- Carries the lollipop dispenser of a vending machine. Datum: the disc's axis at this part's top face; x right, y up the slope, which is 50° to the horizontal.
- Rear support: a level shelf 139 mm above the datum, M6 threads at x ±105, 146 behind.
- Front support: two upright posts, faces 123 in front; M6 bolts at x ±85, 183 below.
- Bearing housing, from below: 38 mm barrel, four M5 screws on a 50 circle at 45°. It must shift 2 mm any way before tightening.
- Bowl, on top: three M3 screws at radius 78, at -21°, 99° and 219°. Its prize hole is 62 x 72, centred at (-51, 132), long axis 69° from x.
- Underneath, M4 fixings: motor bracket, 122 x 36 about (0, -110); prize channel at (-88, 157), (-7, 126), (-187, -102), (-107, -132).
- Loads: 2 kg of sweets, 0.8 kg motor, 2.5 N m.
- 400 a year, indoors.

Everything that must stay aligned with the disc fastens to this one part, so it is a single plate: 2 mm DC01 steel, laser-cut and folded once at each end. The upper flange lies level on the shelf and the lower one stands upright against the posts. Only two bends then set the slope.

If the plate sags a little under the sweets, bowl and bearings move with it and the disc keeps its gap.

- The barrel's hole is 42 mm, and the housing's screws pass through slots 9 mm wide. Both leave the 2 mm of float.
- The prize hole is 1 mm larger all round than the bowl's, so no steel edge stands in the lollipop's way.
- The middle is 430 mm wide to reach the channel's lower fixings. The ends narrow to 210 and 280 mm.
- The 7 mm holes for the M6 bolts take up scatter in the welded supports.
- Pressed-in studs and nuts leave the far side free of loose hardware.

CAD program (build123d, mm):

```python
"""Deck. The sloping plate under the bowl; one flange lies on the rear shelf (the bridge), one on the front posts.

The origin lies on the disc's axis, 58 above the plate's top face; x and y run as in the brief, z square to the plate. CHEST places this frame in the machine.
"""

import math
from build123d import *

TORSO_HALF = 268
CHEST_SLOPE = 50
CHEST_Y = -145
CHEST_Z = 862
HUB_SCREW_R = 25
DECK_TOP = -58
BOWL_WALL = 3
BOWL_SCREW_R = 78
OUTLET_R, OUTLET_ANGLE, OUTLET_D, OUTLET_DRAW = 138, 112.5, 62, 10  # the bowl's prize hole, drawn out along the channel
DECK_T, DECK_FOOT, DECK_FLANGES = 2, -195, (42, 52)
DECK_OUTLINE = [(105, -400), (105, -182), (215, -130), (215, 60), (140, 168), (140, 400)]
HOUSING_D = 38
HOUSING_FLOAT = 2
MOTOR_DROP = 110
BRACKET_STUDS = (122, 36)
CHANNEL_ANGLE = 21
CHANNEL_W = 64
CHANNEL_FLANGE = 18
CHANNEL_STUDS = (-15, 262)
CLINCH = {3: (4.2, 6.3, 1.5), 4: (5.4, 7.9, 2), 6: (8.7, 11, 4)}  # self-clinching nuts: hole, body and its height
POST_YS = (43, 110)
FRONT_POST_X = 85
BRIDGE_TOP = 964
DECK_BOLT_X = 105
DECK_BOLT_Z = 642


def sin(a):
    return math.sin(math.radians(a))


def cos(a):
    return math.cos(math.radians(a))


def polar(r, a):
    return r * cos(a), r * sin(a)


def both_sides(points):
    """A right half, closed by its mirror image."""
    return [*points, *((-x, y) for x, y in reversed(points) if x)]


def grid(w, h):
    return [Pos(i * w / 2, j * h / 2) for i in SIDES for j in SIDES]


def around(r, count, first=0):
    return [Rot(0, 0, first + k * 360 / count) * Pos(r, 0) for k in range(count)]


def facing_front(y, z=0, x=0):
    return Plane((x, y, z), (1, 0, 0), (0, -1, 0)).location


def up(z):
    return Pos(0, 0, z)


def spot(place, x=0, y=0, z=0):
    return (place * Pos(x, y, z)).position


def normal(place):
    return spot(place, z=1) - place.position


def flat(places, home=Location()):
    """The places as points of a sketch that lies on home."""
    return [tuple((home.inverse() * p).position)[:2] for p in places]


SIDES = (-1, 1)
HIGH = (Align.CENTER, Align.CENTER, Align.MAX)
FLIP = Rot(180, 0, 0)
CHEST = Location((0, CHEST_Y, CHEST_Z), (CHEST_SLOPE, 0, 0))
OUTLET = Pos(*polar(OUTLET_R, OUTLET_ANGLE))
BOWL_HOLES = [up(DECK_TOP + BOWL_WALL) * p for p in around(BOWL_SCREW_R, 3, -CHANNEL_ANGLE)]
DECK_UNDER = DECK_TOP - DECK_T
BRACKET_HOLES = [Pos(0, -MOTOR_DROP, DECK_TOP) * p * FLIP for p in grid(*BRACKET_STUDS)]
CHANNEL = OUTLET * Location((0, 0, DECK_UNDER), (0, 0, 180 - CHANNEL_ANGLE))  # y runs down the channel, x to its outer side
CHANNEL_HOLES = [Pos(s * (CHANNEL_W / 2 + CHANNEL_FLANGE - 7), y, DECK_T) * FLIP for y in CHANNEL_STUDS for s in SIDES]
DECK_STUDS = [*BRACKET_HOLES, *(CHANNEL * p for p in CHANNEL_HOLES)]
DECK_FRONT, DECK_KNEE = spot(CHEST, 0, DECK_FOOT, DECK_TOP).Y, spot(CHEST, 0, DECK_FOOT, DECK_TOP).Z
DECK_TOP_HOLES = [Pos(s * DECK_BOLT_X, POST_YS[0] + 2, BRIDGE_TOP + DECK_T) for s in SIDES]
DECK_FOOT_HOLES = [facing_front(DECK_FRONT, DECK_BOLT_Z, s * FRONT_POST_X) for s in SIDES]


def polygon(points, radius=0):
    with BuildSketch() as sketch:
        Polygon(*points, align=None)
        if radius:
            fillet(sketch.vertices(), radius)
    return sketch.face()


def folded(points, thick, radii):
    """Section of a folded sheet: one face runs through the points, the metal lies on its left; radii are the inner ones."""
    points = [Vector(p) for p in points]
    lefts = [(b - a).normalized().rotate(Axis.Z, 90) for a, b in zip(points, points[1:])]
    other = [p + (a + b) * (thick / (1 + a.dot(b))) for p, a, b in zip(points, [lefts[0], *lefts], [*lefts, lefts[-1]])]
    with BuildSketch() as sketch:
        Polygon(*(tuple(p)[:2] for p in (*points, *reversed(other))), align=None)
        for k in range(1, len(points) - 1):
            radius = radii[k - 1] if isinstance(radii, list) else radii
            inner, outer = (other[k], points[k]) if lefts[k - 1].cross(lefts[k]).Z > 0 else (points[k], other[k])
            fillet(sketch.vertices().sort_by_distance(outer)[0], radius + thick)
            fillet(sketch.vertices().sort_by_distance(inner)[0], radius)
    return sketch.face()


def slab(place, face, low, high):
    """The face, laid on the place and extruded from low to high along its z."""
    return Solid.extrude(place * up(low) * face, normal(place) * (high - low))


def pierce(windows=(), holes=()):
    """Routs windows (name, place, outline, from, to) and drills holes (places, diameter, depth, countersink) in the piece that is being built."""
    for _, place, outline, low, high in windows:
        add(slab(place, outline, low, high), mode=Mode.SUBTRACT)
    for places, d, depth, *sink in holes:
        with Locations(*(p * up(0.8) for p in places)):
            Cylinder(d / 2, depth + 0.8, align=HIGH, mode=Mode.SUBTRACT)
            if sink:
                Cone(d / 2, sink[0] / 2 + 0.8, (sink[0] - d) / 2 + 0.8, align=HIGH, mode=Mode.SUBTRACT)


def outlet_outline(grow=0):
    with BuildSketch() as outline:
        with Locations(OUTLET * Rot(0, 0, 90 - CHANNEL_ANGLE) * Pos(OUTLET_DRAW / 2, 0)):
            SlotCenterToCenter(OUTLET_DRAW, OUTLET_D + 2 * grow)
    return outline.face()


head = Vector(DECK_FOOT + (BRIDGE_TOP + DECK_T - DECK_KNEE) / sin(CHEST_SLOPE), DECK_TOP)
foot = Vector(DECK_FOOT, DECK_TOP)
ends = head + Vector(polar(DECK_FLANGES[0], -CHEST_SLOPE)), foot + Vector(polar(DECK_FLANGES[1], -90 - CHEST_SLOPE))
with BuildPart() as deck:
    extrude(Plane.YZ * folded([ends[0], head, foot, ends[1]], DECK_T, DECK_T), TORSO_HALF, both=True)
    extrude(polygon(both_sides(DECK_OUTLINE), 10), 3 * DECK_TOP, dir=(0, 0, 1), mode=Mode.INTERSECT)
    with BuildSketch(Plane.XY.offset(DECK_TOP)):
        for places, d in (([Pos()], HOUSING_D + 2 * HOUSING_FLOAT), (BOWL_HOLES, CLINCH[3][0]), (DECK_STUDS, 4)):
            with Locations(*flat(places)):
                Circle(d / 2)
        add(outlet_outline(1))
        for angle in (45, -45):  # the housing's screws have room all round
            SlotCenterToCenter(2 * HUB_SCREW_R, 5 + 2 * HOUSING_FLOAT, rotation=angle)
    extrude(amount=-DECK_T, mode=Mode.SUBTRACT)
    pierce(holes=[([CHEST.inverse() * p for p in (*DECK_TOP_HOLES, *DECK_FOOT_HOLES)], 7, DECK_T + 1)])

result = deck.part
```
